- Lower half of the ball that guards a 200 g indoor quadcopter. It takes hits from walls and other balls, lets the rotors' air through, and is what the drone stands on.
- Datum: the ball's axis, and the seam plane where the halves meet.
- Upper half: a flat flange from radius 94.8 to 100 mm, with twelve 1.8 mm holes, 3 mm deep, at radius 99.3, every 22.5° between the screws.
- Four feet that carry the airframe, at 45, 135, 225 and 315°: 3 mm thick, 5.6 wide, tops on the seam, ends at radius 101.7. An M2 screw passes through each at radius 99.3.
- Rotor tips sweep to radius 85.8 near the seam.
- The closed ball must pass a 220 mm ring.
- Worst load: a 1 m fall, about 196 N from the floor and 37 N at each foot, or several times that at one foot on a corner.
- 5,000 a year.

The half must be open to air, tough and light, so it is a lattice moulded in polycarbonate. The sphere is 190 mm outside with ribs 2.2 mm thick, which clears the rotor tips by 7 mm. The mould opens along the axis, so the windows end in upright flats.

Cutting the pole at 91 mm leaves five flats to stand on. Each of the ten ribs flares into the flange and spreads over its hollow channel to the outer wall.

The pockets for the feet are 2.9 mm deep against 3 mm feet, so the screws clamp the feet before the flanges touch. A 1.2 mm pad under each lug leaves a pocket floor of 1.3 mm. Twelve 1.5 mm pins enter the upper half's holes and stop the rims from sliding. The lugs reach radius 104.2, inside the ring's 110.

A full metre's fall is estimated to take ribs past yield. I accept that, as the half comes off with four screws.

The part in build123d (millimetres):

```python
"""Lower cage."""

import functools
import math
from build123d import *

LOW = (Align.CENTER, Align.CENTER, Align.MIN)
M2_CLEAR = 2.2
BALL_R = 95
RIB_T = 2.2
RIB_EDGE = 0.55
RIB_W, LEVEL_RIB_W, POLE_RIB_W, SPOKE_W = 3.2, 2.6, 2.6, 2.3
SECTORS = 5
SECTOR = 360 / SECTORS
POLE, TIP, SHOULDER, FOOT, ROOT = (0, 69.9), (0, 46.6), (22.4, 31), (11.8, 9.9), (SECTOR / 4, 0)
WINDOW_R, BELT_R, SPOKE_R, ROOT_R = 8, 5, 3.5, 3
BELT_FLAT, PENTAGON_FLAT = 5.4, 3.8  # windows end in upright flats this far from a corner, so that the mould opens along the polar axis
RING_LAT = 59
LOWER_H = 91  # the lower half stands on five flats of its polar pentagon
SEAM_GAP = 0.1  # the lugs clamp the brackets' feet before the flanges meet
PIP_D, PIP_H = 2.4, 1.8
POLE_WINDOW_R = 31.4
FLANGE_IN, FLANGE_R, FLANGE_H = 94.8, 100, 3
CHANNEL_IN, CHANNEL_OUT, CHANNEL_H = 95.8, 97.3, 2  # takes the light strip in the upper half, and cores the lower
HAUNCH_R, HAUNCH_Z, HAUNCH_SAG = 98.3, 7.5, 0.5  # each rib flares into the flange, and spreads over the channel to its outer wall
HAUNCH_FRONT, HAUNCH_BACK, HAUNCH_TOP_W, FLARE_R, FLARE_SAG = 5, 3.7, 0.4, 2, 0.8
BOLT_R = 99.3
LUG_R = 4.9
LUG_BLEND = 8
SOLE_W, SOLE_H = 8.4, 1.2  # a pad under each lower lug floors the bracket's pocket
BOSS_D = 3.8
PIN_D = 1.5
ARMS = (45, 135, 225, 315)
BOSSES = [arm + 22.5 * k for arm in ARMS for k in (1, 2, 3)]
LEG_W = 6
FOOT_T, FOOT_END = 3, 2.4  # the foot lies between the lugs
PLAY = 0.1
DRAFT = 1


def polar(r, angle, z=0):
    return Vector(r * math.cos(math.radians(angle)), r * math.sin(math.radians(angle)), z)


def ray(lon, lat):
    return polar(math.cos(math.radians(lat)), lon, math.sin(math.radians(lat)))


def across(corner, lon=0):
    """The corner's mirror image in the meridian at lon."""
    return 2 * lon - corner[0], corner[1]


def window_sides(kind):
    """The sides of a window, in turn: (from, to, half of the rib's width, radius of the corner that follows)."""
    rib, level, pole, mid = RIB_W / 2, LEVEL_RIB_W / 2, POLE_RIB_W / 2, SECTOR / 2
    near = across
    far = functools.partial(across, lon=mid)
    upright, beside = (FOOT[0], 0), (SHOULDER[0], 0)
    if kind == "pentagon":
        return [(TIP, SHOULDER, rib, SPOKE_R), (SHOULDER, beside, PENTAGON_FLAT, SPOKE_R), (SHOULDER, FOOT, rib, WINDOW_R), (FOOT, near(FOOT), level, WINDOW_R),
                (near(FOOT), near(SHOULDER), rib, SPOKE_R), (near(beside), near(SHOULDER), PENTAGON_FLAT, SPOKE_R), (near(SHOULDER), TIP, rib, WINDOW_R)]
    if kind == "slot":
        return [(near(FOOT), FOOT, level, WINDOW_R), (FOOT, ROOT, rib, ROOT_R), ((mid, -1), (-mid, -1), 0, ROOT_R), (near(ROOT), near(FOOT), rib, WINDOW_R)]
    if kind == "belt":
        return [(SHOULDER, far(SHOULDER), level, WINDOW_R), (far(SHOULDER), far(FOOT), rib, WINDOW_R), (far(FOOT), far(upright), BELT_FLAT, BELT_R),
                (far(FOOT), far(ROOT), rib, WINDOW_R), ((SECTOR, -0.5), (0, -0.5), 0, WINDOW_R), (ROOT, FOOT, rib, BELT_R),
                (upright, FOOT, BELT_FLAT, WINDOW_R), (FOOT, SHOULDER, rib, WINDOW_R)]
    if kind == "hexagon":
        return [(POLE, far(POLE), pole, WINDOW_R), (far(POLE), far(TIP), pole, WINDOW_R), (far(TIP), far(SHOULDER), rib, WINDOW_R),
                (far(SHOULDER), SHOULDER, level, WINDOW_R), (SHOULDER, TIP, rib, WINDOW_R), (TIP, POLE, pole, WINDOW_R)]
    crown = [((0, RING_LAT), (mid, RING_LAT), 0, SPOKE_R), ((mid, RING_LAT), (mid, 0), SPOKE_W / 2, SPOKE_R), (far(SHOULDER), SHOULDER, level, WINDOW_R),
             (SHOULDER, TIP, rib, WINDOW_R), (TIP, POLE, pole, SPOKE_R)]
    return crown if kind == "crown" else [(near(a), near(b), half, radius) for a, b, half, radius in crown]


def window(sides):
    """What a window takes out of the ball: a round-cornered pyramid whose apex is the ball's centre."""
    ends = [(ray(*a), ray(*b), half) for a, b, half, _ in sides]
    axis = sum((a + b for a, b, _ in ends), Vector()).normalized()
    walls = [a.cross(b).normalized() * math.copysign(1, a.cross(b).dot(axis)) - (a + b).normalized() * (half / BALL_R) for a, b, half in ends]
    edges = [m.cross(n) for m, n in zip(walls, walls[1:] + walls[:1])]
    with BuildPart() as pyramid:
        for size in (0.7, 1.1):
            plane = Plane(axis * BALL_R * size, z_dir=axis)
            corners = [plane.to_local_coords(edge * (BALL_R * size / edge.dot(axis))) for edge in edges]
            with BuildSketch(plane) as outline:
                Polygon(*[(c.X, c.Y) for c in corners], align=None)
                for corner, side in zip(corners, sides):
                    fillet(outline.vertices().sort_by_distance(corner)[0], side[3] * size)
        loft(ruled=True)
    return pyramid.part


def lattice(kinds, top):
    """Half of the ball with these windows in each sector, from the seam to the height top."""
    pyramids = [window(window_sides(kind)) for kind in kinds]
    with BuildPart() as dome:
        Sphere(BALL_R, arc_size1=-6, align=None)
        Sphere(BALL_R - RIB_T, mode=Mode.SUBTRACT)
        with PolarLocations(0, SECTORS):
            add(pyramids, mode=Mode.SUBTRACT)
        walls = dome.faces().filter_by(GeomType.SPHERE, reverse=True).filter_by(lambda f: f.center().Z > -BALL_R / 12)
        fillet([e for e in walls.edges() if abs(e.start_point().length - e.end_point().length) < RIB_T / 2], RIB_EDGE)
        Box(3 * BALL_R, 3 * BALL_R, top, align=LOW, mode=Mode.INTERSECT)
    return dome.part


def haunch():
    """The foot of a rib that leaves the flange at +x and leans toward -y. Under the rib it stands all but upright, so that the mould opens."""
    inner, roof, wall = BALL_R - 2 * RIB_T, (CHANNEL_H + FLANGE_H) / 2, (FLANGE_IN + CHANNEL_IN) / 2
    crest = (math.sqrt((BALL_R - RIB_EDGE / 2) ** 2 - HAUNCH_Z**2), HAUNCH_Z)
    toe, knee = (-HAUNCH_BACK - FLARE_R, FLANGE_H), (-HAUNCH_BACK, FLANGE_H + FLARE_R)
    peak = -HAUNCH_BACK + (HAUNCH_Z - knee[1]) * math.tan(math.radians(2 * DRAFT))
    lean = FLANGE_H * math.tan(math.radians(3 * DRAFT))
    with BuildPart() as way_out:  # of the core, under the rib and through the flange's bore
        with BuildSketch(Plane.YZ):
            Polygon((0, 0), (-HAUNCH_BACK - PLAY, knee[1]), (2 * toe[0], knee[1]), (2 * toe[0], 0), align=None)
        extrude(amount=FLANGE_R)
        Cone(FLANGE_IN + lean, FLANGE_IN - lean, 2 * FLANGE_H, rotation=(0, 0, 180), align=LOW, mode=Mode.INTERSECT)
    with BuildPart() as foot:
        with BuildSketch(Plane.XZ.rotated((0, 0, -SECTOR / 8))):
            with BuildLine():
                Polyline(crest, (inner, HAUNCH_Z), (inner, 0), (wall, 0), (wall, roof), (HAUNCH_R, roof), (HAUNCH_R, FLANGE_H))
                SagittaArc((HAUNCH_R, FLANGE_H), crest, HAUNCH_SAG)
            make_face()
        revolve(axis=Axis.Z, revolution_arc=SECTOR / 4)
        with BuildSketch(Plane.YZ):
            with BuildLine():
                Polyline(toe, (toe[0], 0), (HAUNCH_FRONT, 0), (HAUNCH_FRONT, FLANGE_H))
                SagittaArc((HAUNCH_FRONT, FLANGE_H), (peak + HAUNCH_TOP_W, HAUNCH_Z), FLARE_SAG)
                Polyline((peak + HAUNCH_TOP_W, HAUNCH_Z), (peak, HAUNCH_Z), knee)
                SagittaArc(knee, toe, FLARE_R / 4)
            make_face()
        extrude(amount=FLANGE_R, mode=Mode.INTERSECT)
        add(way_out.part, mode=Mode.SUBTRACT)
        with BuildSketch():
            Polygon((inner, -RIB_W), (FLANGE_IN, HAUNCH_FRONT), (inner, 2 * HAUNCH_FRONT), align=None)
        extrude(amount=HAUNCH_Z, taper=-2 * DRAFT, mode=Mode.SUBTRACT)
        Sphere(BALL_R - RIB_T + PLAY, rotation=(0, 0, 180), mode=Mode.SUBTRACT)
    return foot.part


def flange(turn=0):
    """The hollow flange of either half, with four lugs, twelve pin bosses and the feet of ten ribs. turn: the longitude of a pentagon."""
    foot = haunch()
    with BuildPart() as rim:
        with BuildSketch() as outline:
            Circle(FLANGE_R)
            with PolarLocations(BOLT_R, len(ARMS), ARMS[0]):
                Circle(LUG_R)
            fillet(outline.vertices().filter_by(lambda v: abs(abs(v.X) - abs(v.Y)) < 2 * LUG_R and abs(Vector(v).length - FLANGE_R) < 0.01), LUG_BLEND)
            Circle(FLANGE_IN, mode=Mode.SUBTRACT)
        extrude(amount=FLANGE_H)
        fillet(rim.faces().sort_by(Axis.Z)[-1].outer_wire().edges(), RIB_EDGE)
        with BuildSketch():
            with Locations([polar(BOLT_R, angle) for angle in BOSSES]):
                Circle(BOSS_D / 2)
        extrude(amount=FLANGE_H)
        with BuildSketch():
            Circle(CHANNEL_OUT)
            Circle(CHANNEL_IN, mode=Mode.SUBTRACT)
        extrude(amount=CHANNEL_H, mode=Mode.SUBTRACT)
        with PolarLocations(0, SECTORS, turn):
            add(foot, rotation=(0, 0, ROOT[0]))
            add(foot.mirror(Plane.XZ), rotation=(0, 0, -ROOT[0]))
    return rim.part


@functools.cache
def make_lower_cage():
    """Built dome up, as it lies in the mould."""
    ribs = lattice(("pentagon", "slot", "belt", "hexagon"), LOWER_H)
    rim = flange()
    pip = ray(*POLE) * (BALL_R - RIB_T)
    with BuildPart() as cage:
        add(ribs)
        with BuildSketch() as pole:
            RegularPolygon(POLE_WINDOW_R, SECTORS)
            fillet(pole.vertices(), WINDOW_R)
        extrude(amount=BALL_R, mode=Mode.SUBTRACT)
        with BuildSketch(Plane.XY.offset(pip.Z - PIP_H)):
            with PolarLocations(pip.X, SECTORS):
                Circle(PIP_D / 2)
        extrude(amount=PIP_H + RIB_T / 2)
        add(rim)
        with BuildSketch():
            with Locations([polar(BOLT_R, angle) for angle in BOSSES]):
                Circle(PIN_D / 2)
        extrude(amount=PLAY - FLANGE_H)
        chamfer(cage.edges().group_by(Axis.Z)[0], 0.3)
        with BuildSketch(Plane.XY.offset(FLANGE_H)):  # pads under the lugs
            with PolarLocations(BOLT_R, len(ARMS), ARMS[0]):
                Circle(SOLE_W / 2)
                Rectangle(SOLE_W, SOLE_W, align=(Align.MAX, Align.CENTER))
            Circle(FLANGE_IN, mode=Mode.SUBTRACT)
        extrude(amount=SOLE_H)
        with PolarLocations(BOLT_R, len(ARMS), ARMS[0]):
            Hole(M2_CLEAR / 2)
        with BuildSketch():  # pockets for the brackets' feet
            with PolarLocations(BOLT_R + FOOT_END + 2 * PLAY, len(ARMS), ARMS[0]):
                RectangleRounded(4 * LUG_R, LEG_W, FOOT_END, align=(Align.MAX, Align.CENTER))
        extrude(amount=FOOT_T - SEAM_GAP, mode=Mode.SUBTRACT)
    return cage.part


result = make_lower_cage()
```
